- A sprung arm carries a robot's drive wheel. This pin is the axis on which the arm swings 3.5 degrees each way, all day, unlubricated.
- Datum: the outer face of the fixed aluminium plate that holds the pin. The plate is 15.88 mm thick, with a 16 mm bore. The pin must not turn or move in it.
- Next to the plate's inner face comes the arm, 24 mm wide. It has two dry bushes of 16 mm bore, each with a 1 mm flange outside the arm.
- A washer of 24 x 2 mm with an M8 screw keeps the arm on. The arm needs 0.1 to 0.3 mm of end play in all.
- Worst load: 280 N at the tyre, 52 mm outboard of the plate's inner face. With the spring and drive forces this bends the pin by about 19 N m there.
- Indoors; 600 a year.

One end must sit tight and the other must run free, on the same axis. So seat and journal are turned in one set-up. Stainless 303 machines well and keeps a clean surface for dry bushes.

The seat is 16.04 mm, a 0.04 mm press in the plate. A head of 21 x 4 mm stops it at the outer face. Over the last millimetre of the plate the pin tapers to a 15.96 mm journal, which gives the bushes 0.04 mm of clearance.

From head to end it measures 42.08 mm: the plate, the arm, two flanges and 0.2 mm of play. The washer clamps against the pin's end, not the arm, so tightening the screw cannot take up that play.

The M8 thread is 16 mm deep, and its drilled hole ends short of the plate. The most loaded section is therefore solid: 19,000/402 = 47 MPa.

CAD program (OpenSCAD, mm):

```openscad
// Pivot pin. Pressed into the cheek up to its head at z = 0. The washer on its end leaves the rocker its play.

$fn = 96;

THREAD_D = 8;
PITCH = 1.25;
CORE = 6.8;
DRILL_POINT = 0.3;  // length of a 118 degree point, in diameters
RUN_OUT = 3;  // pitches of drilled hole under a blind thread
PILLAR_THREAD = 16;
RUNNING_FIT = -0.04;
PRESS_FIT = 0.04;
ROCKER_W = 24;
PIVOT_D = 16;
PIVOT_HEAD = [21, 4];  // diameter, height
PIVOT_PLAY = 0.1;
BUSH_FLANGE = [24, 1];  // diameter, thickness
CHEEK_T = 15.88;
CHAMFER = 0.5;
eps = 0.01;

PIVOT_L = CHEEK_T + ROCKER_W + 2 * (BUSH_FLANGE[1] + PIVOT_PLAY);

head = PIVOT_HEAD[0] / 2;
seat = (PIVOT_D + PRESS_FIT) / 2;
journal = (PIVOT_D + RUNNING_FIT) / 2;

// What drill and tap take out below z = 0.
module blind_thread(depth) {
    core = CORE / 2;
    floor_z = -depth - RUN_OUT * PITCH;
    rotate_extrude()
        polygon([
            [0, eps],
            [0, floor_z - DRILL_POINT * CORE],
            [core, floor_z],
            [core, -depth],
            [THREAD_D / 2, -depth],
            [THREAD_D / 2, eps]
        ]);
}

module pin() {
    rotate_extrude()
        polygon([
            [0, -PIVOT_L],
            [journal - CHAMFER, -PIVOT_L],
            [journal, CHAMFER - PIVOT_L],
            [journal, -CHEEK_T],
            [seat, 1 - CHEEK_T],
            [seat, 0],
            [head, 0],
            [head, PIVOT_HEAD[1] - CHAMFER],
            [head - CHAMFER, PIVOT_HEAD[1]],
            [0, PIVOT_HEAD[1]]
        ]);
}

difference() {
    pin();
    translate([0, 0, -PIVOT_L])
        mirror([0, 0, 1])
            blind_thread(PILLAR_THREAD);
}
```
